- The core of a reel on which a pressure washer's hose is wound.
- The hose is 17 mm outside, at least 35 m long, and must not bend to a radius below 90 mm.
- Two flat steel flanges, 396 mm across, close the ends. Their inner faces are 178 mm apart.
- Three 6 mm tie rods run from flange to flange inside it, on a 120 mm circle.
- Load: about 18 kg of hose and water, at 3 g on the road.
- Wet, with the hose rubbing on the surface.
- 300 a year.

The hose sets the diameter. A least bend radius of 90 mm means a drum of 180 mm, and anything larger would only cost capacity. Over 178 mm the hose lies in ten turns. Five layers have a mean radius of 132.5 mm, so they hold 50 x 2π x 0.1325 = 41.6 m. The top layer ends at 175 mm, inside the flanges' 198 mm.

The piece is a plain ring of mild steel, 180 mm outside with a 2 mm wall and 178 mm long. Tube of that size isn't stocked: 177.8 mm would bend the hose too tightly, the next size is 193.7 mm, and 53 m a year is too little for a mill to make specially. So the ring is rolled from 2 mm sheet, cut to 178 x 559 mm, and butt-welded. The seam is ground flush outside, where the hose rubs. The hose's load is slight for a closed tube of this size, and the tie rods pass inside with room to spare.

One end is welded to its flange. The other is clamped by the rods, so the reel can be taken apart. It is powder-coated together with its flange.

The model, in OpenSCAD:

```openscad
// Pressure drum.

$fn = 360;

LEAST_BEND = 90;  // least bend radius of the compact two-wire hose, EN 857 2SC DN10
DRUM_L = 178;
DRUM_WALL = 2;
DRUM_D = 2 * LEAST_BEND;

module ring(outside, bore, height) {
    linear_extrude(height)
        difference() {
            circle(d = outside);
            circle(d = bore);
        }
}

ring(DRUM_D, DRUM_D - 2 * DRUM_WALL, DRUM_L);
```
